A flared plastic tube has to be joined to the air valve of a chemical pump. Design the connector between them, with the valve's face as datum.
- The port is G1/4, threaded 14 mm deep. Its mouth is bored to 14.2 mm for 4.5 mm, with a 60° lead-in, for an O-ring of 11 x 2 mm.
- The tube is PFA, 6.35 mm outside and 4 mm inside. Its end is opened hot and pushed on.
- A union nut, threaded 1/2-20 UNF over 10 mm of its length, presses the flare with a 45° cone.
- A muffler stands beside it, its rim 13.7 mm from the connector's axis. It is fitted later.
- Air of up to 5 bar, acid fumes, no metal.
- 600 a year.

I turn this from polypropylene bar, as everything but the spanner flats is round. The 12 mm stud has its thread relief near the face, and the O-ring sits in it. Behind the ring, a 14 mm land, 1.5 mm long, nearly fills the 14.2 mm bore and backs the ring against the pressure.

At the other end, beyond the 1/2-20 thread, is a 6.35 mm nose, 7.5 mm long. The tube's 4 mm bore is opened over it, and a 45° cone on its tip faces the cone in the nut, so the tube wall is clamped between them. The 4 mm bore runs right through and matches the tube.

The collar between the threads is 18 mm across and 12 mm long, with flats 16 mm apart for an open spanner. It stays 4.7 mm clear of the muffler.

CAD program (build123d, mm):

```python
"""Valve nipple."""

from collections import namedtuple
from math import copysign
from build123d import *

Thread = namedtuple("Thread", "d pitch")
EDGE = 0.5
G14 = Thread(13.16, 1.337)
AIR_STUD = 12
BACKUP_D, BACKUP_L = 14, 1.5  # a land behind the ring
Flare = namedtuple("Flare", "od bore thread thread_l nose_l nut_l")
AIR = Flare(6.35, 4, Thread(12.7, 1.27), 10, 7.5, 20)
NOSE_LAND = 0.3
NECK_W = 4.5
COLLAR_D = 18
COLLAR_AF = 16
LONG_COLLAR = 12
UP = (Align.CENTER, Align.CENTER, Align.MIN)


def relief(thread):
    """Width and depth of the groove in which an outside thread ends."""
    return min(round(2 * thread.pitch), NECK_W), round(0.8 * thread.pitch, 1)


def stud(thread, tip, shoulder=0):
    """Outline (radius, z) of an outside thread, from its chamfered tip to its relief."""
    (width, depth), r, way = relief(thread), thread.d / 2, 1 if shoulder > tip else -1
    neck = shoulder - way * width
    return [(r - depth, tip), (r, tip + way * depth), (r, neck), (r - depth, neck), (r - depth, shoulder)]


def drum(d, z0, z1, edge=EDGE):
    """Outline of a cylinder whose edge at z1 is broken."""
    return [(d / 2, z0), (d / 2, z1 - copysign(edge, z1 - z0)), (d / 2 - edge, z1)]


def nose(flare, z):
    """Outline of a flare fitting's thread and nose, on a collar that ends at z."""
    root, r, tip = z + flare.thread_l, flare.od / 2, flare.bore / 2 + NOSE_LAND
    cone = root + flare.nose_l
    return stud(flare.thread, root, z)[::-1] + [(r, root), (r, cone), (tip, cone + r - tip)]


def section(outline, bore=0):
    """The half section between an outline and a bore, to be revolved."""
    with BuildSketch(Plane.XZ) as sketch:
        Polygon((bore / 2, outline[0][1]), *outline, (bore / 2, outline[-1][1]), align=None)
    return sketch.sketch


def flats(across, z0, z1):
    with Locations((across, 0, z0), (-across, 0, z0)):
        Box(across, 2 * across, z1 - z0, align=UP, mode=Mode.SUBTRACT)


PORT_STUD = [*stud(G14, -AIR_STUD, -BACKUP_L), (BACKUP_D / 2, -BACKUP_L), (BACKUP_D / 2, 0)]


def nipple_outline(collar):
    return PORT_STUD + drum(COLLAR_D, 0, collar) + nose(AIR, collar)


with BuildPart() as nipple:
    revolve(section(nipple_outline(LONG_COLLAR), AIR.bore))
    flats(COLLAR_AF, 0, LONG_COLLAR)

result = nipple.part
```
